- Lower half of a 35 g caged toy quadcopter; carries everything and stands on the floor.
- Millimetres from the middle; z from the ground; nose −y.
- Motors: 6.0×15, upright at (±29.5,±26.5), base z 0.9. Two 0.6 leads leave each base toward the middle.
- Motor caps: seat z 12; two 2.0-wide lugs, square to the leads' direction; barbs 9.3 across, tops z 8.75.
- Shell: meets at z 18.4; cage bands 44.4 across. 1.4 screws from below at (±13.5,±5.8), and into 2.9 posts ending at z 15, 19.5 from each motor axis, 60° either side of outward. Four tongues, 3.1 wide, locate it in the body's hollow sides, over the leads, and reach down to z 14.8.
- Board: underside z 14; 1.4×6 screws from above at (5.2,−17.4), (−4.5,20), tips z 10.9.
- Belly: switch 6.7×2.6 at (0,−4.4); eye boot 8.7×5.3 at (0,4.6) plus 5.2 round at (0,9.7); 2.8 light pipes at (0,−17), (0,21.6).
- Wing tips x ±28.9: 6.2 round lamp shrouds, z 18.4; receivers 6.8×3.0 below the board.
- Propellers: 32 circles above z 17.
- Falls from 1.5 m; 200,000 yearly.

One PP moulding carries the motors, board and shell, because separate motor arms would add joints where falls hit hardest. PP is light and tough, and the belly's floor is 0.8 mm. Its hollow sides grow from 0.8 mm at the rim to 1.3 mm at the floor, so that the mould's core draws out upward.

Each motor slides into a 7.4 mm sleeve and stands on a ledge. Three crush ribs grip the can. The sleeve runs on to the ground as a foot, which leaves 10.8 mm under the belly.

Struts 1.0 mm wide and 1.1 mm high join each pod to its cage ring, to block little of the propeller's wash. The inner one is 3.1 × 2.3 mm, since it holds a 1.5 mm groove for the two leads. The nubs on the groove's walls are moulded upright and hold nothing yet: once the leads are laid, they must be folded over them with a hot tool, or a slack lead can rise toward the blades.

Each ring and the body's hollow side above it form one cone that leans 3°. The mould's halves shut on it, so the cages need no slides. The pods' slots open downward for the same reason, and give the caps' barbs their ledges.

Screw heads sit in counterbores under 1.0 mm seats.

The tips of the board's two screws end only 0.1 mm above the floor's underside, so from a hole right through the floor a slightly long screw would stand out under the belly. Each hole therefore ends at z 10.6, over a pad 3 mm across that hangs 0.8 mm under the floor. That leaves 0.3 mm of free hole and 0.6 mm of plastic under each tip, and 10.0 mm between the pads and the ground.

The model, in build123d:

```python
"""Frame."""

from functools import cache
from math import atan2, degrees, radians, tan
from build123d import *

ROTOR_X, ROTOR_Y = 29.5, 26.5
CORNERS = {"front left": (1, -1), "front right": (-1, -1), "rear right": (-1, 1), "rear left": (1, 1)}
CLOCKWISE = ("front left", "rear right")
THIN_WALL = 0.8
DRAFT = 0.7
SHUT_OFF = 3.5  # degrees: the lean of an edge along which the halves of a mould shut on each other
SEAM_Z = 18.4  # where the shell, with its four cage tops, meets the frame
PILOT_D = 1.1
SCREW_HOLE_D = 1.6
COUNTERBORE_D = 2.9
SCREW_SEAT = 1.0
DOT_D, DOT_H, DOT_PITCH = 0.8, 0.25, 1.5  # one dot under a clockwise propeller and beside its arm, two for an anticlockwise one
BAR_FILLET = 0.6
KNEE_R = 15.7
OUTER_RING_W = 0.85
BAND_R = 22.2
UPRIGHT_ANGLES, UPRIGHT_W, UPRIGHT_R = (0, 120, 240), 1.5, 20.6
POST_ANGLES = (60, 300)
POST_R = 19.5
POST_D = 2.9
POST_Z = 15.0
FLOOR_Z = 10.8  # underside of the bottom rings and of the belly
LOW_RING_R, SIDE_R = 20.85, 21.25  # the body's hollow sides run from the one, at the floor, to the other, at the seam
STRUT_W, STRUT_H, STRUT_Z = 1.0, 1.1, 7.9
ARM_W, ARM_H, GROOVE_W = 3.1, 2.3, 1.5
NUB_R, NUB_L, NUB_H = 14.4, 1.0, 0.8  # on both walls of the groove; folded over with a hot tool, they keep the leads in
BOSS_D, BOSS_RIB_W = 4.4, 3.3
MOTOR_D = 6.0
MOTOR_Z = 0.9
SLEEVE_D, COLLAR_D, COLLAR_Z, SLOT_W = 7.4, 8.0, 12.0, 2.2
EAR_W, EAR_R, BULGE_R, LEAD_R = 3.9, 5.4, 5.0, 3.6
LUG_R = 4.25
LUG_BARB, LEDGE_Z = 0.4, 9.0  # inside the ears
NOSE_Y = -23.1
NOSE_R = 36
TAIL_Y = 27.9
TAIL_R = 26
CHIN_SETBACK = 3.5
WING_X = 28.9
SHELL_SCREWS = [(sx * 13.5, sy * 5.8) for sx, sy in CORNERS.values()]
BELLY_BOSS_D = 4.6
BELLY_X = 16.2
WINDOW_X = 25.0
NOTCH_W = 3.1
BOARD_Z = 14.0
PADDLE_X = 19.6
BOARD_SCREWS, BOARD_RESTS, BOARD_POST_D = [(5.2, -17.4), (-4.5, 20.0)], [(sx * 9.8, sy * 9.8) for sx, sy in CORNERS.values()], 3.0
BOARD_HOLE_Z, BOARD_PAD_D, BOARD_PAD_H = 10.6, 3.0, 0.8  # the holes for the board's screws end blind, over pads that hang under the floor
SWITCH_Y = -4.4
SWITCH_L = 6.7
SWITCH_W = 2.6
DISH_L, DISH_W, DISH_DEPTH, DISH_FLARE = 13.0, 9.0, 1.2, 55  # room for a fingertip round the knob, which stands 1.9 out of the dish's floor
STATUS_LIGHTS = [(0, -17.0), (0, 21.6)]
PIPE_D = 2.8
PIPE_L = 2.0
BELLY_LAMP = (0, 9.7)
BELLY_RECEIVER = (0, 4.6)
BOOT_HOLE_D = 3.8
BOOT_WALL = 0.7
RECEIVER_W = 6.8
RECEIVER_H = 3.0
SHROUD_D = 6.2
ROTOR_PLACES = {name: Location((sx * ROTOR_X, sy * ROTOR_Y, 0), (0, 0, degrees(atan2(sy * ROTOR_Y, sx * ROTOR_X)))) for name, (sx, sy) in CORNERS.items()}
FLOOR_TOP = FLOOR_Z + THIN_WALL
WINDOW_Z = BOARD_Z - THIN_WALL


def turned(*profile, arc=360):
    """A solid of revolution about z, from corners (r, z)."""
    with BuildPart() as solid:
        with BuildSketch(Plane.XZ):
            Polygon(*profile, align=None)
        revolve(axis=Axis.Z, revolution_arc=arc)
    return solid.part


def pin(d, z0, z1, draft=DRAFT):
    """A round pin or boss of diameter d at z0, which narrows toward z1."""
    return turned((0, z0), (d / 2, z0), (d / 2 - abs(z1 - z0) * tan(radians(draft)), z1), (0, z1))


def rib(x0, x1, y0, y1, z0, z1, draft=DRAFT, corner=0.0):
    """A block of the given plan at z0, which narrows toward z1."""
    with BuildPart() as solid:
        with BuildSketch() as plan:
            Rectangle(abs(x1 - x0), abs(y1 - y0))
            if corner:
                fillet(plan.vertices(), corner)
        extrude(amount=abs(z1 - z0), taper=draft)
    return Location(((x0 + x1) / 2, (y0 + y1) / 2, z0), (0 if z1 > z0 else 180, 0, 0)) * solid.part


def slab(width, *profile):
    """A profile of corners (x, z), drawn out along y to both sides."""
    with BuildPart() as solid:
        with BuildSketch(Plane.XZ):
            Polygon(*profile, align=None)
        extrude(amount=width / 2, both=True)
    return solid.part


def both_sides(half):
    """An outline that is symmetric about x = 0, from its corners on the +x side."""
    return [*half, *((-x, y) for x, y in reversed(half) if x)]


def pilot_hole(mouth, end):
    """The cored hole for a thread-forming screw, with its lead-in."""
    way = 1 if end > mouth else -1
    return turned((0, mouth), (PILOT_D / 2 + 0.15, mouth), (PILOT_D / 2 + 0.02, mouth + way * 0.3), (PILOT_D / 2 + 0.02 - abs(end - mouth) * tan(radians(DRAFT)), end), (0, end))


def screw_well(top):
    """A counterbore from below, and the clearance hole through the seat that ends at top."""
    seat = top - SCREW_SEAT
    return turned((0, STRUT_Z), (COUNTERBORE_D / 2 + (seat - STRUT_Z) * tan(radians(DRAFT)), STRUT_Z), (COUNTERBORE_D / 2, seat), (SCREW_HOLE_D / 2 + 0.05, seat), (SCREW_HOLE_D / 2, top), (0, top))


def dots(clockwise):
    """The dots that match a propeller to its motor. They hang under z = 0, in a row along x."""
    with BuildPart() as row:
        with GridLocations(DOT_PITCH, 0, 1 if clockwise else 2, 1):
            add(turned((0, -DOT_H), (DOT_D / 2 - 0.15, -DOT_H), (DOT_D / 2, 0.2), (0, 0.2)))
    return row.part


def low_cone(z):
    """Radius of the cone that is the bottom ring's outside and the body's hollow side; the mould's halves shut on it."""
    return LOW_RING_R + (SIDE_R - LOW_RING_R) * (z - FLOOR_Z) / (SEAM_Z - FLOOR_Z)


def side_cone(more=0.0, foot=0.0):
    """All inside that cone, grown by more, and at its low end, which lies under the floor, by foot as well."""
    return turned((0, STRUT_Z - 1), (low_cone(STRUT_Z - 1) + more + foot, STRUT_Z - 1), (low_cone(SEAM_Z + 1) + more, SEAM_Z + 1), (0, SEAM_Z + 1))


def strut_line(up, end=None):
    """The underside of the struts as (r, z) from the pod to the bottom ring, raised by up."""
    return [(0, STRUT_Z + up), (KNEE_R, STRUT_Z + up), (LOW_RING_R - OUTER_RING_W - 0.2, FLOOR_Z + up), (end or low_cone(FLOOR_Z + up), FLOOR_Z + up)]


@cache
def pod_slots():
    """The two slots that show the motor's can, and over them the recesses for the cap's barbs: all open downward.
    They reach in to two leaning planes inside the sleeve's wall, on which the mould's halves shut."""
    foot = MOTOR_D / 2 + 0.03
    with BuildPart() as slots:
        for side in (1, -1):
            add(rib(-SLOT_W / 2 - 0.15, SLOT_W / 2 + 0.15, side * (MOTOR_D / 2 - 0.5), side * EAR_R, 0, STRUT_Z))
        add(rib(-SLOT_W / 2 - 0.1, SLOT_W / 2 + 0.1, -LUG_R - LUG_BARB - 0.1, LUG_R + LUG_BARB + 0.1, STRUT_Z - 0.5, LEDGE_Z))
        add(slab(EAR_W, *both_sides([(foot + (z - MOTOR_Z) * tan(radians(SHUT_OFF)), z) for z in (MOTOR_Z, COLLAR_Z)])).rotate(Axis.Z, 90), mode=Mode.SUBTRACT)
    return slots.part


@cache
def pod_bore():
    """The motor's seat, the way of its leads, the slots for the cap's lugs and the inner side of the sleeve's slots: all open upward."""
    r, way_r, groove_z = MOTOR_D / 2, BULGE_R - THIN_WALL, STRUT_Z + THIN_WALL
    with BuildPart() as crush_rib:  # its straight crest grips the can
        for z, crest, width in ((MOTOR_Z, r - 0.04, 0.3), (COLLAR_Z - 2.6, r - 0.04, 0.03), (COLLAR_Z - 0.8, r + 0.16, 0.03)):
            with BuildSketch(Plane.XY.offset(z)):
                Polygon((crest, width / 2), (crest, -width / 2), (crest + 0.3, -width / 2 - 0.3), (crest + 0.3, width / 2 + 0.3), align=None)
        loft(ruled=True)
    with BuildPart() as bore:
        add(turned((0, -1), (r - 1.35, -1), (r - 1.2, MOTOR_Z), (r + 0.02, MOTOR_Z), (r + 0.14, COLLAR_Z - 0.3), (r + 0.35, COLLAR_Z), (0, COLLAR_Z)))
        with PolarLocations(0, 3):
            add(crush_rib.part, mode=Mode.SUBTRACT)
        add(rib(-way_r - 0.1, -2.2, -GROOVE_W / 2 - 0.12, GROOVE_W / 2 + 0.12, COLLAR_Z, MOTOR_Z))
        groove = slab(ARM_W, (-LEAD_R, groove_z - 1.5), (-way_r - 0.9, groove_z), *((-x, z) for x, z in strut_line(THIN_WALL, BAND_R + 1)[1:]), (-BAND_R - 1, SEAM_Z), (-LEAD_R, SEAM_Z))
        add(groove & rib(-BAND_R - 2, 0, -GROOVE_W / 2 - 0.08, GROOVE_W / 2 + 0.08, SEAM_Z, STRUT_Z - 1, 0.55))
        add(rib(-SLOT_W / 2 - 0.07, SLOT_W / 2 + 0.07, -LUG_R - 0.09, LUG_R + 0.09, COLLAR_Z, MOTOR_Z) - pod_slots())
    return bore.part


@cache
def cage_bottom():
    with BuildPart() as pod:
        add(turned((0, 0), (SLEEVE_D / 2 - 0.4, 0), (SLEEVE_D / 2, 0.4), (SLEEVE_D / 2 + 0.08, STRUT_Z), (0, STRUT_Z)))
        add(rib(-BULGE_R - 0.1, 0, -ARM_W / 2, ARM_W / 2, STRUT_Z, 0.15, 0.55))
        add(pin(COLLAR_D, STRUT_Z, COLLAR_Z))
        add(rib(-EAR_W / 2, EAR_W / 2, -EAR_R - 0.05, EAR_R + 0.05, STRUT_Z, COLLAR_Z - 0.8, corner=0.6))
    with BuildPart() as outer_ribs:  # they lean out to the band, and flare to meet it
        for angle, width in [*((a, UPRIGHT_W) for a in UPRIGHT_ANGLES), *((a, BOSS_RIB_W) for a in POST_ANGLES)]:
            with BuildSketch(Plane.YZ.rotated((0, 0, angle))) as upright:
                Polygon(*both_sides([(width / 2 - 0.04, FLOOR_Z), (width / 2 + 0.05, SEAM_Z - 0.3), (width / 2 + BAR_FILLET + 0.1, SEAM_Z - 0.3), (width / 2 + BAR_FILLET + 0.1, SEAM_Z)]), align=None)
                fillet(upright.vertices().group_by(Axis.Y)[1].sort_by(Axis.X)[1:3], BAR_FILLET)
            extrude(amount=BAND_R + 1)
        add(turned((POST_R, FLOOR_Z), (LOW_RING_R + 0.5, FLOOR_Z), (LOW_RING_R + 0.85, FLOOR_Z + 0.4), (BAND_R - 0.03, SEAM_Z), (POST_R, SEAM_Z)).rotate(Axis.Z, 180), mode=Mode.INTERSECT)
        add(side_cone(), mode=Mode.SUBTRACT)
    with BuildPart() as bottom:
        add(turned((LOW_RING_R - OUTER_RING_W, FLOOR_Z), (BAND_R, FLOOR_Z), (BAND_R, FLOOR_Z + OUTER_RING_W), (LOW_RING_R - OUTER_RING_W, FLOOR_Z + OUTER_RING_W)))
        add(slab(ARM_W, *strut_line(0, BAND_R), *reversed(strut_line(ARM_H, BAND_R))).rotate(Axis.Z, 180))
        add(rib(-NUB_R - NUB_L / 2, NUB_L / 2 - NUB_R, -ARM_W / 2, ARM_W / 2, STRUT_Z + ARM_H, STRUT_Z + ARM_H + NUB_H))
        for angle in UPRIGHT_ANGLES:
            add(slab(STRUT_W, *strut_line(0, BAND_R), *reversed(strut_line(STRUT_H, BAND_R))).rotate(Axis.Z, angle))
            with PolarLocations(UPRIGHT_R + 0.1, 1, angle):
                add(pin(UPRIGHT_W + 0.2, FLOOR_Z, SEAM_Z))
        for angle in POST_ANGLES:
            add(slab(STRUT_W, *strut_line(0)[:3], (POST_R, FLOOR_Z + 0.5), (POST_R - BOSS_D / 2 + 0.3, FLOOR_Z + 0.5), *reversed(strut_line(STRUT_H)[:2])).rotate(Axis.Z, angle))
            with PolarLocations(POST_R, 1, angle):
                add(pin(BOSS_D + 0.1, FLOOR_Z, POST_Z + 0.4))
        add(side_cone(), mode=Mode.INTERSECT)
        add(outer_ribs.part)
        add(pod.part)
        add(pod_bore(), mode=Mode.SUBTRACT)
        add(pod_slots(), mode=Mode.SUBTRACT)
        for angle in POST_ANGLES:
            with PolarLocations(POST_R, 1, angle):
                add(screw_well(POST_Z), mode=Mode.SUBTRACT)
                add(pin(POST_D + 0.1, POST_Z + 0.4, POST_Z, 45), mode=Mode.SUBTRACT)  # the nest of the cage top's post
    return bottom.part


def beyond_chin(end_y, radius, less=0.0):
    """All that lies outside the rounded underside of the nose or of the tail, which is a bowl about an upright axis."""
    r, way, low, high = radius - less, 1 if end_y > 0 else -1, FLOOR_Z - 0.6, SEAM_Z + 0.5
    with BuildPart() as outside:
        with BuildSketch(Plane.XZ):
            with BuildLine():
                ThreePointArc((r - CHIN_SETBACK, low), (r - 1.2, FLOOR_Z + 3.2), (r + 0.03, high))
                Polyline((r + 0.03, high), (r + 20, high), (r + 20, low), (r - CHIN_SETBACK, low))
            make_face()
        revolve(axis=Axis.Z, revolution_arc=90)
    return Location((0, end_y - way * radius), (0, 0, way * 90 - 45)) * outside.part


@cache
def belly(less=0.0):
    """The tub between the four cages, with its two wings; with less, the room in it, which is shallower in the wings."""
    with BuildPart() as tub:
        add(rib(less - WING_X, WING_X - less, -33, 33, SEAM_Z, BOARD_Z if less else FLOOR_Z, 0.55))
        if less:
            add(rib(less - BELLY_X, BELLY_X - less, -33, 33, SEAM_Z, FLOOR_Z + less))
        add(beyond_chin(NOSE_Y, NOSE_R, 1.1 * less), mode=Mode.SUBTRACT)
        add(beyond_chin(TAIL_Y, TAIL_R, 1.1 * less), mode=Mode.SUBTRACT)
        with Locations(*ROTOR_PLACES.values()):
            add(side_cone(0.95 * less, 1.05 * less), mode=Mode.SUBTRACT)
    return tub.part


def under_wing():
    """The hollow under the left wing's floor, the windows in its sides, and the opening in which its receiver looks out."""
    with BuildPart() as hollow:
        add(rib(BELLY_X, WING_X - THIN_WALL - 0.1, -20, 20, FLOOR_Z - 1, WINDOW_Z))
        with Locations(*ROTOR_PLACES.values()):
            add(side_cone(THIN_WALL + 0.1), mode=Mode.SUBTRACT)
        add(rib(BELLY_X, WINDOW_X, -20, 20, FLOOR_Z - 1, WINDOW_Z))
        add(rib(PADDLE_X + 0.9, WING_X + 1, -RECEIVER_W / 2 - 0.25, RECEIVER_W / 2 + 0.25, FLOOR_Z - 1, BOARD_Z))
    return hollow.part


def dish(more=0.0):
    """The hollow in the belly round the switch; with more, the wall over it."""
    with BuildPart() as hollow:
        with BuildSketch(Plane.XY.offset(FLOOR_Z)), Locations((0, SWITCH_Y)):
            RectangleRounded(DISH_L + 3.5 * more, DISH_W + 3.5 * more, 3 + 1.75 * more)
        extrude(amount=DISH_DEPTH + more, taper=DISH_FLARE)
    return hollow.part


@cache
def frame_notches():
    """What is sunk into the frame's rim: ways for the leads, with room over them for the shell's tongues, and the seats of the wing lamps' shrouds."""
    with BuildPart() as notches:
        with Locations(*ROTOR_PLACES.values()):
            add(rib(-BAND_R - 1, 0.5 - LOW_RING_R, -NOTCH_W / 2 - 0.15, NOTCH_W / 2 + 0.15, SEAM_Z, FLOOR_Z + ARM_H))
            add(rib(-BAND_R - 1, 0.5 - LOW_RING_R, -GROOVE_W / 2, GROOVE_W / 2, FLOOR_Z + ARM_H, FLOOR_TOP, 0))
        add(wing_windows())
    return notches.part


@cache
def make_frame():
    with BuildPart() as frame:
        add(belly())
        add(belly(THIN_WALL), mode=Mode.SUBTRACT)
        with PolarLocations(0, 2):
            add(under_wing(), mode=Mode.SUBTRACT)
        with Locations(*SHELL_SCREWS):
            add(pin(BELLY_BOSS_D + 0.2, FLOOR_Z + 0.4, SEAM_Z))
            add(screw_well(SEAM_Z), mode=Mode.SUBTRACT)
        with Locations(*BOARD_SCREWS):
            add(pin(BOARD_POST_D + 0.1, FLOOR_Z, BOARD_Z))
            add(pin(BOARD_PAD_D, FLOOR_Z + 0.4, FLOOR_Z - BOARD_PAD_H))  # the pad that closes the hole
            add(pilot_hole(BOARD_Z, BOARD_HOLE_Z), mode=Mode.SUBTRACT)
        with Locations(*BOARD_RESTS):
            add(pin(1.3, FLOOR_Z + 0.4, BOARD_Z))
        add(dish(THIN_WALL))
        add(dish(), mode=Mode.SUBTRACT)
        with Locations(*STATUS_LIGHTS):  # collars that grip the light pipes
            add(pin(PIPE_D + 1.5, FLOOR_Z + 0.4, FLOOR_Z + PIPE_L - 0.3))
            add(turned((0, FLOOR_Z), (PIPE_D / 2 + 0.15, FLOOR_Z), (PIPE_D / 2 - 0.04, FLOOR_Z + 0.3), (PIPE_D / 2 - 0.04, BOARD_Z), (0, BOARD_Z)), mode=Mode.SUBTRACT)
        with BuildSketch():  # openings for the eyes and the switch
            add(boot_plan(BOOT_WALL + 0.1))
            with Locations((0, SWITCH_Y)):
                RectangleRounded(SWITCH_L + 0.6, SWITCH_W + 0.6, 0.4)
        extrude(amount=BOARD_Z, mode=Mode.SUBTRACT)
        add(frame_notches(), mode=Mode.SUBTRACT)
        for name, place in ROTOR_PLACES.items():
            add(place * Location((-SIDE_R - 2, 0, FLOOR_Z), (0, 0, 90)) * dots(name in CLOCKWISE))
        with Locations(*ROTOR_PLACES.values()):
            add(cage_bottom())
    return frame.part


def wing_windows():
    with BuildPart() as windows:
        with GridLocations(2 * WING_X - THIN_WALL, 0, 2, 1), Locations((0, 0, SEAM_Z)):
            Cylinder(SHROUD_D / 2 + 0.03, THIN_WALL + 1, rotation=(0, 90, 0))
    return windows.part


def boot_plan(more=0.0):
    """The two cells of the eye boot, grown by more."""
    with BuildSketch() as plan:
        with Locations(BELLY_RECEIVER):
            RectangleRounded(RECEIVER_W + 0.5 + 2 * more, RECEIVER_H + 0.9 + 2 * more, 0.4 + more)
        with Locations(BELLY_LAMP):
            Circle(BOOT_HOLE_D / 2 + more)
    return plan.sketch


result = make_frame()
```
